- Clear side window of a warm printer chamber, which goes from 20 to 40 °C.
- It lies in a 2 mm gap between a steel wall, 424 wide and 496 high, and the cabinet's posts.
- Datum: y from the wall's middle, rearward; z from the table. The wall spans z 22 to 518, with 15 mm corner chamfers.
- Six 8 mm steel sleeves cross the gap at y ±182, z 133, 300, 470.
- Fastener heads up to 6.3 mm across and 1.65 high stand on the posts: y ±150 and ±200 at z 69; ±158 and ±190 at z 432; ±153 at z 99, 174, 249, 324, 399; ±205 at z 515.
- A memory card is pushed in by fingertip at the front edge, y -207 to -189, z 466 to 496.
- A USB plug needs 16 x 15 mm at y -100, z 64.
- Two 5 mm rods pass at y 37 and 73, z 516.

Acrylic is clear, cheap and laser-cuts to a clean edge, so the pane is 2 mm sheet cut with its film on. It is 422 x 494 mm, 1 mm inside the wall all round, and its edge stays hidden, except in the card slot, the USB opening and the rod notches, where wall and pane are flush.

Plastic grows more than steel. Over the 364 mm between sleeves, 20 °C adds about 0.4 mm more to the pane. The six holes are therefore 10 mm for 8 mm sleeves. The sleeves, not the acrylic, should take the clamping force, but as drawn they are 2 mm long, no more than the sheet is thick. Extruded 2 mm sheet can measure 2.2 mm, and would then be pinched and not free to grow. Order extruded sheet, and make the sleeves 2.3 mm long, before the wall is fitted. The wall then stands 0.3 mm further out, and the gap is 2.3 mm.

The pane also makes room for the frame's fasteners. Its chamfered corners clear the top two heads by about 2 mm. Eighteen holes of 7.5 mm swallow the others, which are lower than the sheet is thick, so the pane lies flat on the posts.

At the front edge a slot 25 mm deep and 32 mm high lets a fingertip reach the card. It cuts 1 mm into the sleeve hole beside it, so that hole is open on one side. No hold is lost: the pane comes to rest on the fastener heads, which have 0.6 to 0.9 mm of play all round, before it meets a sleeve, which has 1 mm. The slot's inner corners have a 2 mm radius, since acrylic cracks from sharp ones. A 16 x 15 mm opening passes the USB plug, and two notches open at the top clear the rods.

CAD program (CadQuery, mm):

```python
"""Left pane, drawn flat: x is the brief's y, and y is its z. The face on the wall lies at z = 0, and the thickness runs toward the posts."""

import cadquery as cq

PANE = 2
WALL_HALF, WALL_BOTTOM, WALL_TOP, WALL_CHAMFER = 212, 22, 518, 15
STUD_ZS = (133, 300, 470)
STUD_SIDE_Y = 182
PANE_HOLE = 10
PANE_CLEAR = 7.5
FLOOR_SCREW_Z, DECK_SCREW_Z, TOP_SCREW_Z = 69, 432, 515
SIDE_SCREWS = [(150, FLOOR_SCREW_Z), (200, FLOOR_SCREW_Z), (158, DECK_SCREW_Z), (190, DECK_SCREW_Z), (205, TOP_SCREW_Z)]
SCOOP_Y = 55
SPOOL_Y = SCOOP_Y
ROD = 5
HANGER_HALF = 18
HANGER_TOP_Z = 516
CARD_Y, CARD_Z = (-207, -189), (466, 496)  # a fingertip passes it, to push the card in and to let it spring out
BOARD_AT = (-135, -132)
DRIVER_X, DRIVER_PITCH = -51, 17.5  # on the board
SOCKETS = {  # the middle of each socket on the board
    **{name: (DRIVER_X + DRIVER_PITCH * k, 54) for k, name in enumerate(("A", "B", "Z1", "Z2", "E1", "E2"))},
    "supply": (69, 44), "bed": (69, 14), "heater 1": (69, -12), "heater 2": (69, -32), "USB": (-68, -32), "display": (-53, -8),
    **{name: (-66 + 10.5 * k, -54) for k, name in enumerate(("X home", "Y home", "Z home", "T1", "T2", "T bed", "fan 1", "fan 2", "lamp 1", "lamp 2", "bay fan"))}}
USB_Y, USB_Z, USB_OPENING = BOARD_AT[1] - SOCKETS["USB"][1], 64, (16, 15)
RAIL_PITCH = 25
Z_RAIL_Y = 153
Z_RAIL_Z = 249
Z_RAIL_SCREWS = [Z_RAIL_Z + 3 * RAIL_PITCH * k for k in range(-2, 3)]
SIDES = (-1, 1)


def outline(points):
    """A plate as thick as the pane, with a closed outline; a third number rounds that corner."""
    plate = cq.Workplane("XY").polyline([p[:2] for p in points]).close().extrude(PANE)
    for x, y, r in (p for p in points if len(p) == 3):
        plate = plate.edges("|Z").edges(cq.selectors.NearestToPointSelector((x, y, PANE / 2))).fillet(r)
    return plate


def chamfered(xs, ys, c):
    (x0, x1), (y0, y1) = xs, ys
    return [(x0 + c, y0), (x1 - c, y0), (x1, y0 + c), (x1, y1 - c), (x1 - c, y1), (x0 + c, y1), (x0, y1 - c), (x0, y0 + c)]


def wall_outline(inset=0):
    return chamfered((inset - WALL_HALF, WALL_HALF - inset), (WALL_BOTTOM + inset, WALL_TOP - inset), WALL_CHAMFER)


def left_outline(inset=0):
    y, (z0, z1) = CARD_Y[1] + 3, CARD_Z
    points = wall_outline(inset)
    return points[:7] + [(inset - WALL_HALF, z1 + 1), (y, z1 + 1, 2), (y, z0 - 1, 2), (inset - WALL_HALF, z0 - 1), points[7]]


def opening(at, size):
    return chamfered((at[0] - size[0] / 2, at[0] + size[0] / 2), (at[1] - size[1] / 2, at[1] + size[1] / 2), 0.8)


def both(points):
    return [(s * x, z) for x, z in points for s in SIDES]


SIDE_STUDS = [(STUD_SIDE_Y, z) for z in STUD_ZS]
HANGER_NOTCHES = [[(y - r, WALL_TOP + 1), (y - r, HANGER_TOP_Z - r, 2.5), (y + r, HANGER_TOP_Z - r, 2.5), (y + r, WALL_TOP + 1)] for y, r in ((SPOOL_Y + s * HANGER_HALF, ROD / 2 + 0.75) for s in SIDES)]
USB_WINDOW = opening((USB_Y, USB_Z), USB_OPENING)
edge = left_outline(1)
windows = [USB_WINDOW, *HANGER_NOTCHES]

sheet = outline(edge)
for corners in windows:
    sheet = sheet.cut(outline(corners))

result = (
    sheet
    .pushPoints(both(SIDE_STUDS)).circle(PANE_HOLE / 2).cutThruAll()
    .pushPoints(both(SIDE_SCREWS[:-1] + [(Z_RAIL_Y, z) for z in Z_RAIL_SCREWS])).circle(PANE_CLEAR / 2).cutThruAll()
)
```
